Broken propeller blades are a common complaint, so a drone's owner must be able to change them from above with one screw. This part is the lid that keeps two swinging blades on their hub. Datum: rotor axis, with z 0 at the top of the hub's posts.

- Hub below: 20 × 7 mm with round ends. A central boss of 4.2 mm ends at z 0.
- Blade posts: 3 mm diameter at 6.3 mm either side of the axis, ending at z 0, with 1.2 mm bores right through. Their tops need tying together against the blades' pull.
- Blades: upper faces at z -0.1; they must swing freely.
- Screw: M1.2 × 4, head 2.4 × 0.5 mm. The shaft's end is at z -0.9, with 2.6 mm of thread.
- Speed: up to 8,800 rpm, so it must be balanced.
- 400,000 a year.

Symmetry about the axis keeps the lid balanced, so it copies the hub's 20 × 7 mm outline and has the same features at both ends. It is injection moulded in ABS, parted at its flat underside.

Two pegs, 1.1 mm across and 1.2 mm long, enter the hollow posts. They line the lid up, stop it turning under the single screw, and tie the posts' tops together. The underside rests on posts and boss at z 0, which leaves the blades their 0.1 mm of play.

The plate is 1.5 mm thick. The screw's head sinks into a 0.5 mm recess and bears on 1.0 mm of plastic. From there the 4 mm screw reaches z -3.0, so 2.1 mm of it is in the shaft and 0.5 mm of thread is left over. Pockets 0.4 mm deep on top leave a pattern of 0.7 mm ribs and take out some mass.

CAD program (CadQuery, mm):

```python
"""Hub cap. One screw from above frees it, and both blades lift off their pivots.
Its underside, z 0 in the brief, is at z 20.9 here."""

import cadquery as cq

DRAFT = 1.0
HUB_L = 20
HUB_W = 7
HUB_BOSS_D = 4.2
HUB_EYE_D = 1.4
HUB_ROOF = 20.9
HUB_TOP = 22.4
HUB_POCKET, HUB_RIM = 0.4, 0.7
HUB_SCREW_HEAD = (2.4, 0.5)
HUB_PEG_D = 1.1
HUB_PEG_L = 1.2
PIVOT_R = 6.3

floor = HUB_TOP - HUB_POCKET
hub = (
    cq.Workplane("XY", origin=(0, 0, HUB_ROOF))
    .slot2D(HUB_L, HUB_W, 90)
    .extrude(HUB_TOP - HUB_ROOF, taper=DRAFT)
    .faces(">Z")
    .edges()
    .fillet(0.25)
)

# The pocket leaves a rim, a rib along the cap, three ribs across it and the screw boss
pocket = (
    cq.Sketch()
    .slot(HUB_L - HUB_W, HUB_W - 2 * HUB_RIM, angle=90)
    .rect(HUB_RIM, HUB_L, mode="s")
    .push([(0, -PIVOT_R), (0, 0), (0, PIVOT_R)])
    .rect(HUB_W, HUB_RIM, mode="s")
    .reset()
    .circle(HUB_BOSS_D / 2, mode="s")
)
hub = hub.cut(
    cq.Workplane("XY", origin=(0, 0, floor)).placeSketch(pocket).extrude(HUB_POCKET)
)

# Screw eye and the seat of the screw head
hub = hub.copyWorkplane(cq.Workplane("XY", origin=(0, 0, HUB_TOP))).cboreHole(
    HUB_EYE_D, HUB_BOSS_D - 2 * HUB_RIM, HUB_SCREW_HEAD[1]
)

# Pivot pegs with tapered tips
end = HUB_ROOF - HUB_PEG_L
peg = (
    cq.Workplane("XZ")
    .polyline(
        [
            (0, HUB_ROOF),
            (HUB_PEG_D / 2, HUB_ROOF),
            (HUB_PEG_D / 2, end + 0.3),
            ((HUB_PEG_D - 0.3) / 2, end),
            (0, end),
        ]
    )
    .close()
    .revolve(360, (0, 0, 0), (0, 1, 0))
)
for y in (PIVOT_R, -PIVOT_R):
    hub = hub.union(peg.translate((0, y, 0)))

result = hub
```
